The forearm of a rover's sample arm is carried and turned by one shaft at the elbow. This part joins the two.

Datum: outer face of the forearm plate, on the shaft's axis; z points into the forearm.
- Plate: 5 mm thick, bore 22.2 mm, with countersunk holes for four M4 screws on a 36 mm circle, entered from the outer face.
- Shaft: 15 mm, ends at z 21, with a 5 mm cross hole at z 15.
- Room inside the forearm: 59 mm diameter, up to z 33.
- Torque: 11 N·m rated, 20 peak.
- Side load at the jaws, 53 N at 505 mm from the axis, tilts the joint with 27 N·m.
- The forearm must come off with hand tools.
- Two a year.

Torque and tilt both have to go from a thin plate into a 15 mm shaft, so the hub needs a broad flange and a long bore. It is turned from 6061-T6 and reamed, then tapped and cross-drilled in a jig.

The 46 mm flange lies on the plate's inner face. It is 7 mm thick and threaded for the four M4. Under 27 N·m, tilting about the flange's rim, the two far screws pull about 350 N each, which is little for M4. A 22 mm pilot fills the plate's bore through its whole 5 mm, so the shaft is held over 21 mm, from the plate's outer face to its own end.

Behind the flange a 28 mm boss takes a 5 mm spring pin through hub and shaft. At 20 N·m the pin presses on each 6.5 mm wall with about 930 N, or 29 MPa. With the forearm's cover off, driving out the pin frees the forearm.

The part in CadQuery (millimetres):

```python
"""Elbow hub."""

import cadquery as cq

LEAD_IN = 0.5

CROSS_PINS = {"Cross pin": (5, 28)}  # spring pins: diameter, length
ARM_PLATE_T = 6
ARM_SHELL_T = 33
ARM_T = 2 * ARM_PLATE_T + ARM_SHELL_T
ELBOW_SHAFT_D = 15
ELBOW_SHAFT_END = 68
HUB_PIN_Z = 62
FOREARM_Y = ARM_T + 2
FOREARM_PLATE_T = 5
ELBOW_HUB_SCREWS, ELBOW_HUB_PILOT_D = (36, 4, 45), 22  # screws: circle diameter, count, first angle


def pin_hole(pin, z):
    """Across the z axis, along y."""
    d, length = CROSS_PINS[pin]
    return cq.Workplane("XZ", origin=(0, 0, z)).circle(d / 2).extrude(length, both=True)


ELBOW_HUB_END, ELBOW_HUB_FLANGE, ELBOW_BOSS_D = ELBOW_SHAFT_END - FOREARM_Y, FOREARM_PLATE_T + 7, 28

pilot = cq.Workplane("XY").circle(ELBOW_HUB_PILOT_D / 2).extrude(ELBOW_HUB_FLANGE)
boss = (
    cq.Workplane("XY", origin=(0, 0, FOREARM_PLATE_T))
    .circle(ELBOW_BOSS_D / 2)
    .extrude(ELBOW_HUB_END - FOREARM_PLATE_T)
)
screw_circle_d, screw_count, screw_first = ELBOW_HUB_SCREWS

hub = (
    cq.Workplane("XY", origin=(0, 0, FOREARM_PLATE_T))
    .circle(23)
    .extrude(ELBOW_HUB_FLANGE - FOREARM_PLATE_T)
    .edges("%CIRCLE")
    .chamfer(LEAD_IN)
    .union(pilot)
    .union(boss)
    .faces(">Z")
    .workplane(origin=(0, 0, 0))
    .hole(ELBOW_SHAFT_D)
    .faces("<Z or >Z")
    .edges()
    .chamfer(LEAD_IN)
    .faces(">Z")
    .workplane(origin=(0, 0, 0))
    .polarArray(screw_circle_d / 2, screw_first, 360, screw_count)
    .hole(4)
    .cut(pin_hole("Cross pin", HUB_PIN_Z - FOREARM_Y))
)

result = hub
```
